This short upright holds up the ledge on which a loading ramp rests, beside a turntable in a washing yard.

- Below: the flat top of a 30 mm square tube, 80 mm above the floor. The tube runs toward the ramp and ends 690 mm from the table's middle.
- Above: a flat ledge 40 mm wide, its underside 178 mm above the floor, reaching from 645 to 685 mm from the table's middle.
- The ramp bears on the ledge's outer edge, at 685 mm, with up to 2.5 kN. It may also pull outward with 250 N.
- A 6 mm seat plate, welded on top of the ledge, bridges the way to the turntable. On the ramp's centreline it reaches in to 607 mm from the table's middle, and a wheel may press on its inner edge with up to 2.5 kN. The wheel is 34 mm wide and the ramp's kerbs stand 132 mm apart, so it may run 49 mm off that line; on one side the seat's round edge there reaches in to 577 mm.
- Both ends are welded shut. Water and detergent run over it daily.
- Two per table, 40 a year.

The height is given: 178 − 80 = 98 mm. What is left to choose is the section.

A 30 x 30 x 2 tube in stainless 304 matches the width of the tube below, so the side welds run flush. Its outer face stands at 685 mm, right under the edge that the ramp loads. That puts the ramp's 2.5 kN only 15 mm off its axis, which stands at 670 mm.

The ramp's two loads bend its foot outward with 2500 × 15 + 250 × 104 = 63.5 N m. A wheel on the seat's inner edge bends it inward, and harder: 2500 × (670 − 607) = 158 N m. Over the 1650 mm³ that are left at the vent hole that is 95 MPa, plus 12 MPa of direct compression. On the centreline that makes 107 MPa.

A wheel against the kerb is worse. It bends the foot inward with 2500 × (670 − 577) = 232.5 N m and sideways with 2500 × 49 = 122.5 N m. At the tube's most loaded corner, level with the vent hole, the section has 1850 mm³ for the first and 2100 mm³ for the second: 126 + 58 + 12 = 196 MPa. 304 yields at 210 MPa, so the 2 mm wall holds with only 7% to spare. That is too little under a rolling load. The wall should be 3 mm, which brings the same sum down to about 143 MPa.

It is sawn square at both ends. A 5 mm hole through one wall, 12 mm above the lower end, vents the tube while it is welded. It cannot drain it: about 6 cm³ of water and detergent would stay below the hole's edge. So a sealed 4.8 mm blind rivet in stainless closes the hole once the welds have cooled.

CAD program (CadQuery, mm):

```python
"""Ramp post, drawn lying along X and centred: its lower end is at -X, and its outer face, with the vent hole, at +Y."""

import cadquery as cq

RAIL_H = 50
TUBE_W, TUBE_H, TUBE_WALL, TUBE_R = 30, 30, 2, 3
RAIL_Z = 55
FRAME_TOP = RAIL_Z + RAIL_H / 2
VENT_D = 5  # lets weld gas out while the ends are welded shut
DECK_Z = 190
LEDGE_H = 6
RAMP_SEAT_T = 6
LEDGE_TOP = DECK_Z - RAMP_SEAT_T
RAMP_POST_L = LEDGE_TOP - LEDGE_H - FRAME_TOP

bore = (
    cq.Workplane("XY")
    .box(RAMP_POST_L, TUBE_W - 2 * TUBE_WALL, TUBE_H - 2 * TUBE_WALL)
    .edges("|X")
    .fillet(TUBE_R - TUBE_WALL)
)

# through the outer wall only
vent = (
    cq.Workplane("XZ", origin=(12 - RAMP_POST_L / 2, TUBE_W / 2, 0))
    .circle(VENT_D / 2)
    .extrude(6)
)

result = (
    cq.Workplane("XY")
    .box(RAMP_POST_L, TUBE_W, TUBE_H)
    .edges("|X")
    .fillet(TUBE_R)
    .cut(bore)
    .cut(vent)
)
```
